Make the live terminal of a 1000 W RF box: it takes 32 A rms at 13.56 MHz through a PTFE insulator to the customer's lead. The insulator has a 16.2 mm square hole, 40 mm long, with 3 mm corner radii, and must not be squeezed lengthwise, because it creeps; at the inner end an M6 screw, reaching 10.4 mm past a copper strap, holds that strap on. At the outer end come a 2 mm washer, a 6.8 mm nut, an M8 lug up to 4 mm thick, washers of 1.6 and 2 mm and a second 6.8 mm nut, tightened to 6 N·m, all within the 28 mm that a transport cap leaves; 300 a year, in room air.

Current, 6 N·m and a plastic that creeps decide the form. The stud is turned from 16 mm square C360 brass bar, so its flats come with the stock, and plated with 10 µm of silver.

- **Body:** 16 mm square and 40 mm long, as long as the hole. The flats stop it from turning, and strap and washer both seat on brass, so neither joint squeezes the PTFE.
- **Corners:** turned to 19.4 mm. A sharp 16 mm square measures 22.6 mm across and would foul the hole's 3 mm radii.
- **Outer thread:** M8, 26 mm long. The stack takes 2 + 6.8 + 4 + 1.6 + 2 + 6.8 = 23.2 mm, so 2.8 mm shows past the last nut, still under the cap.
- **Relief:** 1.5 mm wide at the shoulder, so the first nut can clamp the washer. The 2 mm washer can't drop into it.
- **Inner thread:** M6, 13 mm deep, so the screw doesn't bottom.

CAD program (CadQuery, mm):

```python
"""Output stud. The strap is bolted to z = 0 and the outer washer seats on the shoulder, so neither joint squeezes the PTFE."""

import cadquery as cq

PITCH = {3: 0.5, 4: 0.7, 6: 1, 8: 1.25}
BOSS = 22
SPIGOT = 18
STUD_D, STUD_AF, STUD_THREAD, STUD_CHAMFER, STUD_TAP, STUD_DRILL = 8, 16, 26, 0.8, 13, 16
STUD_BODY = SPIGOT + BOSS
STUD_CORNERS = 19.4


def relief(d):
    """A thread's relief at a shoulder, too narrow for a washer to drop into: diameter, width."""
    return round(d - 1.4 * PITCH[d], 1), 1.5 if d > 6 else 1.2


neck, wide = relief(STUD_D)
stud = (
    cq.Workplane("XY")
    .rect(STUD_AF, STUD_AF)
    .extrude(STUD_BODY)
    .intersect(cq.Workplane("XY").circle(STUD_CORNERS / 2).extrude(STUD_BODY))
    .faces(">Z")
    .workplane(origin=(0, 0, 0))
    .circle(neck / 2)
    .extrude(wide)
    .faces(">Z")
    .workplane(origin=(0, 0, 0))
    .circle(STUD_D / 2)
    .extrude(STUD_THREAD - wide)
    .faces(">Z")
    .edges()
    .chamfer(STUD_CHAMFER)
    .faces("<Z")
    .workplane(origin=(0, 0, 0))
    .hole(6, STUD_TAP)
    .faces("<Z")
    .workplane(origin=(0, 0, 0))
    .hole(6 - PITCH[6], STUD_DRILL)
)

result = stud
```
